At each hip of a 3.5 kg walking character, one part links the leg to a vertical turning axis. Heights are from the leg's pins. Above, it turns in two stacked ball bearings, 20 mm bore and 7 mm wide each, whose lower face lies at 16 mm. A 23 mm servo horn with four 3 mm holes on a 14 mm circle sits on top of them and drives it with up to 2.26 N m. A fixed ring of 29 mm bore lies just under the bearings, down to 13.6 mm.

Below, two links, 10 mm thick and with 17.5 mm slots, swing on 4 mm pins, 21 mm in front of and behind the axis. Their slot floors lie 9 mm under the pins and must be stopped at 22 degrees. A drive rod's 4 mm shoulder screw is fixed at pin height, 9.5 mm behind the axis. The full weight on one leg bends the part sideways with 3.0 N m. Make four a year.

Two jobs meet here: a flat tongue for the leg and a round spigot for the bearings. I print them as one PETG piece, upright, and finish the spigot on the mill, because a printed surface isn't round enough for a bearing. The model is the print: its spigot is 21 mm in diameter, and 0.5 mm all round is milled off to reach 20 mm. Printed at 20 mm, it would leave nothing to mill off and end up loose in the bearings. The bevel at its top is 1 mm, of which milling leaves 0.5 mm to lead the bearings on.

The milled spigot is 20 mm in diameter and 14 mm long, the height of both bearings. Sideways bending gives 3000 / 785 mm³ = 4 MPa. It acts across the layers, the weak direction, but is low enough for that. A 23.5 mm collar supports the lower inner ring and clears the fixed ring by 2.75 mm. Four pilots in the top take the horn's screws, so the horn keeps the inner rings on the spigot.

The tongue is 17 mm wide. Its two pin bores are reamed to 4.05 mm to run, and the rod screw's seat to 3.97 mm to grip. Its flat underside lies 6.5 mm below the pins, where a link's slot floor meets it at 22 degrees.

The model, in build123d:

```python
"""Hip carrier, as printed: the spigot is then milled to the bearings' bore."""

import math
from build123d import *

TONGUE_W = 17
PIN_SPAN = 42  # front pin to rear pin
PRESS_BORE, RUN_BORE = 3.97, 4.05  # reamed
PIN_WALL = 5.5  # connector beyond its pins
STOP_WALL = 6.5
NOSE_R = 1.5
SERVO_Y = 15.5
CRANK = 15
EDGE = 0.5
DISC_PCD = 14
BEARING_BORE = 20
BEARING_W = 7
INNER_SHOULDER = 23.5
SPIGOT_UP = 16  # bearings above the hip pins
MILL_STOCK = 0.5  # on the spigot's radius, milled off after printing
PILOT_DEEP = 11.5
SMALL_PILOT = 2.5
FRONT_Y, REAR_Y = -PIN_SPAN / 2, PIN_SPAN / 2
ROD_Y = FRONT_Y + SERVO_Y + CRANK
DISC_HOLES = [(u * DISC_PCD / math.sqrt(8), v * DISC_PCD / math.sqrt(8)) for u in (-1, 1) for v in (-1, 1)]
ANKLE_BORES = [(FRONT_Y, 0), (REAR_Y, 0)]
CARRIER_ANCHOR = (ROD_Y, 0)


def pin_bore(diameter, width):
    """A reamed bore along x, with a lead-in at both mouths."""
    r, half = diameter / 2, width / 2
    with BuildPart() as bore:
        with BuildSketch():
            Polygon((-half, 0), (half, 0), (half, r + EDGE), (half - EDGE, r), (EDGE - half, r), (-half, r + EDGE), align=None)
        revolve(axis=Axis.X)
    return bore.part


def tongue(outline, bores, anchor=None, nose=()):
    """A connector of that side outline, with its reamed bores, the seat of a rod's shoulder screw, and the corners of its nose rounded."""
    with BuildPart() as block:
        with BuildSketch(Plane.YZ) as side:
            Polygon(*outline, align=None)
            for corner in nose:
                fillet(side.vertices().sort_by_distance(corner)[0], NOSE_R)
        extrude(amount=TONGUE_W / 2, both=True)
        chamfer([e for face in block.faces().filter_by(Axis.X) for e in face.edges()], EDGE)
        with Locations(*[(0, y, z) for y, z in bores]):
            add(pin_bore(RUN_BORE, TONGUE_W), mode=Mode.SUBTRACT)
        if anchor:
            with Locations((0, *anchor)):
                add(pin_bore(PRESS_BORE, TONGUE_W), mode=Mode.SUBTRACT)
    return block.part


y, top, r, collar = REAR_Y + PIN_WALL, SPIGOT_UP + 2 * BEARING_W, BEARING_BORE / 2, INNER_SHOULDER / 2
outline = [(-y, -STOP_WALL), (y, -STOP_WALL), (y, 7), (18, 8), (10, 12), (-10, 12), (-18, 8), (-y, 7)]
with BuildPart() as carrier:
    add(tongue(outline, ANKLE_BORES, CARRIER_ANCHOR))
    with BuildSketch(Plane.XZ):
        Polygon((0, 5), (collar - 5, 5), (collar, 11), (collar, SPIGOT_UP), (r + MILL_STOCK, SPIGOT_UP), (r + MILL_STOCK, top - EDGE - MILL_STOCK),
                (r - EDGE, top), (0, top), align=None)
    revolve(axis=Axis.Z)
    with Locations(*[(x, y, top) for x, y in DISC_HOLES]):
        Hole(SMALL_PILOT / 2, PILOT_DEEP)

result = carrier.part
```
